Behind the first joint of a surgical robot arm, the wiring needs a removable roof. It joins a front housing whose outline is a 33 mm radius about the joint axis, with sides slanting out to 70 mm width at 13 mm below the axis. That housing has M2.5 threads 35.4 mm to each side at 2 mm above the axis, and 23.7 mm to each side at 26.3 mm above. A tub with its rim 13 mm below the axis has M2.5 threads 31.5 mm to each side, 15 and 78 mm behind the front housing. A rear cover closes the end at 88 mm, with two M2.5 screws 31 mm to each side and 1 mm above the axis. Coiled leads, 38 mm across, lie inside, centred 6 mm above the axis. It gets wiped with disinfectant and leaned on; yearly need is five.

The roof only has to keep its shape, take screws on three sides and leave room for the coil. I mill it from 6061-T6 and anodise it against disinfectant. It is an arch, open below and at both ends, so cutters reach everything.

The top is 2.5 mm thick. The inside is held to 55 mm width, which leaves 7.5 mm at the lower rim for the upright screws into the tub. Their heads seat 11 mm above the rim in scallops that break out through the slanting side, with 1.4 mm left toward the inside.

At the front the screws stand outside the outline, so four lugs 6 mm thick carry them, blended into the wall. The rear cover's two threads are blind, 6.5 mm deep. They end 0.9 mm from the rear scallops, so their depth must be kept.

The model, in build123d:

```python
"""Base hood. x runs rearward along the joint axis, and the front housing ends at x = 56; z points up from the axis."""

import math
from build123d import *

WALL = 2.5
CLEAR = {2: 2.4, 2.5: 2.9, 3: 3.4, 4: 4.5, 5: 5.5, 6: 6.6, 8: 9}  # ISO 273 medium
COUNTERBORE = {2: 4.3, 2.5: 5.2, 3: 6.5, 4: 8, 5: 9.5, 6: 11}
COVER_SCREW = 2.5
LUG_R = 3
LUG_BLEND = 2.5
LUG_PROUD = 2.4
BARREL_R = 33
BASE_HALF, BASE_CREASE, BASE_FOOT = 35, -13, -60
BASE_SEAM = 56
BASE_REAR = 144
BASE_INSIDE = 27.5
BASE_LUG_Z, BASE_LUG_ANGLE, BASE_LUG = 2, 48, 6
HOOD_SCREWS, HOOD_SCREW_Y, HOOD_SEAT = (71, 134), 31.5, -2
REAR_SCREWS = ((31, 1), (32.6, -32), (32.6, -56))
CUT = Mode.SUBTRACT


def polar(radius, angle, centre=(0, 0)):
    return centre[0] + radius * math.cos(math.radians(angle)), centre[1] + radius * math.sin(math.radians(angle))


def mirrored_u(points):
    return [(side * u, v) for u, v in points for side in (1, -1)]


def mirrored_v(points):
    return [(u, side * v) for u, v in points for side in (1, -1)]


def oblong(u0, u1, v0, v1, radius=0):
    with BuildSketch() as sketch:
        with Locations(((u0 + u1) / 2, (v0 + v1) / 2)):
            RectangleRounded(u1 - u0, v1 - v0, radius) if radius else Rectangle(u1 - u0, v1 - v0)
    return sketch.sketch


def discs(diameter, points=((0, 0),)):
    with BuildSketch() as sketch:
        with Locations(*points):
            Circle(diameter / 2)
    return sketch.sketch


def lugged(wall, centres, proud=()):
    """A wall's outline with screw lugs blended into it; proud gives the outward angle of lugs that stand on a neck."""
    with BuildSketch() as sketch:
        add(wall)
        for centre, angle in zip(centres, proud or [None] * len(centres)):
            with Locations(centre):
                Circle(LUG_R)
                if proud:
                    Rectangle(2 * LUG_R, 2 * LUG_R, rotation=angle, align=(Align.MAX, Align.CENTER))
        rim = wall.faces()[0].outer_wire()
        roots = [v for v in sketch.vertices() if min(math.dist((v.X, v.Y), c) for c in centres) < 1.5 * LUG_R and rim.distance_to(v) < 1e-4]
        fillet(roots, LUG_BLEND - 0.5 * bool(proud))
    return sketch.sketch


def prism(sketch, start, end, plane=Plane.XY, mode=Mode.ADD):
    return extrude(plane.offset(start).location * sketch, end - start, dir=plane.z_dir, mode=mode)


def holes(diameter, points, start, end, plane=Plane.XY):
    prism(discs(diameter, points), start, end, plane, CUT)


def screw_holes(size, points, face, seat, end, plane=Plane.XY):
    """Clearance holes from face to seat, and counterbores or scallops from there to end."""
    holes(CLEAR[size], points, face, seat, plane)
    holes(COUNTERBORE[size], points, seat, end, plane)


def keel(radius, half, crease, foot, foot_half, corner=0):
    """A barrel on top, slanting out to a crease and down to a flat foot."""
    touch = polar(radius, keel_slant(radius, half, crease))
    with BuildSketch() as sketch:
        with BuildLine():
            ThreePointArc(touch, (0, radius), (-touch[0], touch[1]))
            Polyline((-touch[0], touch[1]), (-half, crease), (-foot_half, foot), (foot_half, foot), (half, crease), touch)
        make_face()
        if corner:
            fillet(sketch.vertices().group_by(Axis.Y)[0], corner)
    return sketch.sketch


def keel_slant(radius, half, crease):
    return math.degrees(math.atan2(crease, half) + math.acos(radius / math.hypot(half, crease)))


def wall_lug(corner, angle, height):
    """Centres and outward angles of a pair of proud lugs on the flat walls that run through corner."""
    across = corner[0] - (height - corner[1]) * math.tan(math.radians(angle)) + LUG_PROUD / math.cos(math.radians(angle))
    return [((across, height), angle), ((-across, height), 180 - angle)]


def barrel_lug(radius, angle):
    return [(polar(radius + LUG_PROUD, a), a) for a in (angle, 180 - angle)]


def centres_of(lugs):
    return [centre for centre, _ in lugs]


def with_lugs(wall, lugs):
    return lugged(wall, centres_of(lugs), [angle for _, angle in lugs])


BASE_SECTION = keel(BARREL_R, BASE_HALF, BASE_CREASE, BASE_FOOT, BASE_HALF)
BASE_LUGS = wall_lug((BASE_HALF, BASE_CREASE), keel_slant(BARREL_R, BASE_HALF, BASE_CREASE), BASE_LUG_Z) + barrel_lug(BARREL_R, BASE_LUG_ANGLE)
HOOD_POINTS = mirrored_v([(x, HOOD_SCREW_Y) for x in HOOD_SCREWS])


def base_room(foot):
    with BuildSketch() as room:
        Circle(BARREL_R - WALL)
        add(oblong(-BARREL_R, BARREL_R, foot, 0))
        add(oblong(-BASE_INSIDE, BASE_INSIDE, foot, BARREL_R), mode=Mode.INTERSECT)
        fillet(room.vertices().group_by(Axis.Y)[-1], 12)
        fillet(room.vertices().group_by(Axis.Y)[0], 4)
    return room.sketch


with BuildPart() as hood:
    prism(BASE_SECTION, BASE_SEAM, BASE_REAR, Plane.YZ)
    prism(with_lugs(BASE_SECTION, BASE_LUGS), BASE_SEAM, BASE_SEAM + BASE_LUG, Plane.YZ)
    split(bisect_by=Plane.XY.offset(BASE_CREASE), keep=Keep.TOP)
    prism(base_room(BASE_FOOT), BASE_SEAM, BASE_REAR, Plane.YZ, CUT)
    holes(CLEAR[COVER_SCREW], centres_of(BASE_LUGS), BASE_SEAM, BASE_SEAM + BASE_LUG, Plane.YZ)
    screw_holes(COVER_SCREW, HOOD_POINTS, BASE_CREASE, HOOD_SEAT, BARREL_R)
    holes(COVER_SCREW, mirrored_u(REAR_SCREWS[:1]), BASE_REAR - 6.5, BASE_REAR, Plane.YZ)

result = hood.part
```
